The turntable of a scanning robot stands on a plate that pitches 30 degrees each way. This bracket hangs the plate's right side on its pivot.

Take the pitch axis as x, with x = 0 at the machine's middle and z up.
- The plate's underside is at z = 32, with M3 holes at x = 24, y = ±15.
- A ball bearing, 8 mm bore and 5 mm wide, has its inner face at x = 30.3, in a frame whose flat face is also at 30.3. Only the bearing's inner ring, up to 10.5 mm across, may be touched.
- An 8 x 14 mm steel pin joins bracket and bearing, and is bonded on our side.
- Cables hang down the middle, so keep |x| < 15 clear.

The servo acts on the other side. This one carries half of about 0.5 kg. A knock adds 40 N fore and aft, the servo's push included, and 41 N up or down. Fifty a year.

The knock acts along the bracket's plane, where even a thin plate is stiff, but at the bearing, 13 mm outboard of the plate, so it also bends or twists it with about 0.5 N m. So it is a 3 mm plate from x = 18 to 21, with a 6 mm rib and a boss that bring it to 12 mm deep. That keeps the stress to about 5 MPa, and PETG bears about 40.

It is PETG, printed with the inner face on the bed. The layers lie in the plane of the load, and the pin's hole stands upright and comes out round.

The top flange is 40 x 12 x 3 mm and has two 3.4 mm holes for the plate's screws. The plate widens toward it from a round end of 18 mm radius.

The 24 mm boss ends at x = 30, clear of the frame. A nose of 10.5 mm stands out the last 0.3 mm and meets only the inner ring. The pin's hole is 9 mm deep, so 5 mm of pin is left for the bearing. Six narrow lands centre the pin, and the flutes between them hold the glue.

The model, in CadQuery:

```python
"""Right bracket."""

import cadquery as cq

GAP = 0.3  # between faces that turn past each other
LANDS = 6
CLEAR = {2: 2.4, 2.5: 2.9, 3: 3.4, 4: 4.5, 6: 6.6}  # clearance holes
B688 = (8, 16, 5)
WEB, LIMB, BOSS_D, RIB = 3, 12, 24, 6  # plate thickness, depth over ribs, pivot boss, rib width
NOSE_D = 10.5
STAGE_HALF = 30  # outer faces of the brackets
PIN_L = 14
BRACKET_H, BRACKET_R = 32, 18
BRACKET_HALF, STAGE_SCREWS = 20, (24, 15)  # half the width along y; the screws' x and y


def fluted_seat(d, face, depth, lead):
    """A bore of six narrow lands that centre a ring or pin; the flutes between them take what is crushed, or the glue."""
    section = (
        cq.Sketch()
        .circle(d / 2)
        .parray(0.185 * d, 0, 360, LANDS)
        .circle(d / 3)
        .reset()
        .clean()
    )
    bore = cq.Workplane("YZ", origin=(face, 0, 0)).placeSketch(section).extrude(-depth)
    mouth = cq.Solid.makeCone(
        d / 2 + lead, d / 2 - lead, 2 * lead, cq.Vector(face, 0, 0), cq.Vector(-1, 0, 0)
    )
    return bore.union(cq.Workplane(obj=mouth))


def pivot_pin_seat(body, face):
    """A nose for the bearing's inner ring, and the blind hole of the pivot pin."""
    nose = cq.Workplane("YZ", origin=(face, 0, 0)).circle(NOSE_D / 2).extrude(GAP)
    return body.union(nose).cut(fluted_seat(B688[0], face + GAP, PIN_L - B688[2], 0.3))


def bracket():
    """The right bracket that carries the turntable's plate; the origin is on the pitch axis, at the machine's middle."""
    plane = cq.Workplane("YZ", origin=(STAGE_HALF - LIMB, 0, 0))
    plate = (
        plane.moveTo(BRACKET_R, 0)
        .lineTo(BRACKET_HALF, BRACKET_H - WEB)
        .lineTo(BRACKET_HALF, BRACKET_H)
        .lineTo(-BRACKET_HALF, BRACKET_H)
        .lineTo(-BRACKET_HALF, BRACKET_H - WEB)
        .lineTo(-BRACKET_R, 0)
        .threePointArc((0, -BRACKET_R), (BRACKET_R, 0))
        .close()
        .extrude(WEB)
    )
    boss = plane.circle(BOSS_D / 2).extrude(LIMB)
    low = -BRACKET_R + 0.3
    rib = plane.center(0, (low + BRACKET_H) / 2).rect(RIB, BRACKET_H - low).extrude(LIMB)
    flange = plane.center(0, BRACKET_H - WEB / 2).rect(2 * BRACKET_HALF, WEB).extrude(LIMB)
    screws = (
        cq.Workplane("XY", origin=(0, 0, BRACKET_H))
        .pushPoints([(STAGE_SCREWS[0], s * STAGE_SCREWS[1]) for s in (1, -1)])
        .circle(CLEAR[3] / 2)
        .extrude(-WEB)
    )
    return plate.union(boss).union(rib).union(flange).cut(screws)


result = pivot_pin_seat(bracket(), STAGE_HALF)
```
